Under the base plate of an indoor robot, a range sensor watches the floor just ahead of a wheel. Design what holds it. The sensor looks forward and 25 degrees down. The middle of its flat back lies 19 mm below the plate's underside. Two M3 × 5 screws from the front, 19 mm apart on a level line through that point, hold its 2 mm thick strip. The plate offers two tapped M3 holes, 16 mm apart and 17.1 mm ahead of the same point, and ends 27 mm ahead of it. The sensor weighs 3 g, so aim matters more than strength. Quantity: 4,000 a year.

The aim comes from one angle, so I put it into one bend: a web that carries the sensor, and a foot that lies flat under the plate. The plate's holes are ahead of the sensor, so the foot runs forward. The web already leans by 25 degrees, which leaves a bend of only 65.

I laser-cut it from 1.5 mm mild steel and fold it. Both parts are 30 mm wide, so the sensor's holes keep 5.5 mm from centre to edge. The foot ends about 22 mm ahead of the sensor's middle, inside the plate's rim, and has two 3.4 mm clearance holes.

Three turns of M3 in the bare sheet would strip easily. The web has 4.2 mm holes for press-in nuts instead, set from behind, so the sensor can be changed from the front with one screwdriver. The free lower corners are rounded with R3.

CAD program (FreeCAD, mm):

```python
"""Floor bracket. It hangs under the base plate, and aims its sensor down at the floor.

The origin is the middle of the sensor's flat back. z is the way the sensor looks, and y runs down the web, so the plate lies toward -y.
"""

import math
import FreeCAD as App
import Part
from FreeCAD import Vector

X = Vector(1, 0, 0)
Y = Vector(0, 1, 0)
Z = Vector(0, 0, 1)
SIDES = (1, -1)  # left, right
M3_CLEAR = 3.4
SHEET = 1.5
THICK_SHEET = 2
CLINCH_NUTS = {2.5: (4.2, 6.3, 1.5), 3: (4.2, 6.3, 1.5), 4: (5.4, 7.9, 2)}
M3_CLINCH = CLINCH_NUTS[3][0]
BASE_Z = 72
FOOT_L, FOOT_SCREWS, FOOT_SCREW_IN = 14, 16, 11  # of the sensor brackets
SENSOR_W, SENSOR_HOLES = 28, 19
FLOOR_SENSOR_Z = 53
FLOOR_SENSOR_DIP = 25
SENSOR_TOP = (6, 3)


def sin(degrees):
    return math.sin(math.radians(degrees))


def cos(degrees):
    return math.cos(math.radians(degrees))


def cut_holes(shape, points, way, d, depth=THICK_SHEET + 0.5):
    return shape.cut([Part.makeCylinder(d / 2, depth, p, -way) for p in points])


def flange(start, end, out, up, length, t=SHEET, angle=90):
    """A flange bent up from a sheet's edge on a radius of one thickness; start and end lie on the face that is inside the bend."""
    edge = Part.Face(Part.makePolygon([start, end, end - up * t, start - up * t, start]))
    centre, axis = start + up * t, out.cross(up)
    bend = edge.revolve(centre, axis, angle)
    leaf = edge.rotated(centre, axis, angle).extrude((out * cos(angle) + up * sin(angle)) * length)
    return [bend, leaf]


SENSOR_SEATS = [Vector(way * SENSOR_HOLES / 2, 0, 0) for way in SIDES]
FLOOR_WEB = (BASE_Z - 2 * SHEET - FLOOR_SENSOR_Z + SHEET * sin(FLOOR_SENSOR_DIP)) / cos(FLOOR_SENSOR_DIP)  # from a floor sensor up to its bracket's bend
FLOOR_FOOT = App.Placement(Vector(0, -FLOOR_WEB, SHEET), App.Rotation(X, FLOOR_SENSOR_DIP))  # on the axis of that bend, with z level and y down
FLOOR_FOOT_SEATS = [Vector(way * FOOT_SCREWS / 2, -SHEET, FOOT_SCREW_IN - 2 * SHEET) for way in SIDES]

half = SENSOR_W / 2 + 1
web = Part.makeBox(2 * half, FLOOR_WEB + SENSOR_TOP[0], SHEET, Vector(-half, -FLOOR_WEB, -SHEET))
corners = [e for e in web.Edges
           if abs(e.CenterOfMass.y - SENSOR_TOP[0]) < 0.001 and abs(abs(e.CenterOfMass.x) - half) < 0.001]
web = web.makeFillet(SENSOR_TOP[1], corners)
web = cut_holes(web, SENSOR_SEATS, Z, M3_CLINCH)

foot = flange(Vector(-half, -FLOOR_WEB, 0), Vector(half, -FLOOR_WEB, 0), -Y, Z, FOOT_L - 1, angle=90 - FLOOR_SENSOR_DIP)
bracket = web.multiFuse(foot).removeSplitter()
bracket = cut_holes(bracket, [FLOOR_FOOT.multVec(p) for p in FLOOR_FOOT_SEATS], FLOOR_FOOT.Rotation.multVec(Y), M3_CLEAR)

result = bracket
Part.show(result)
```
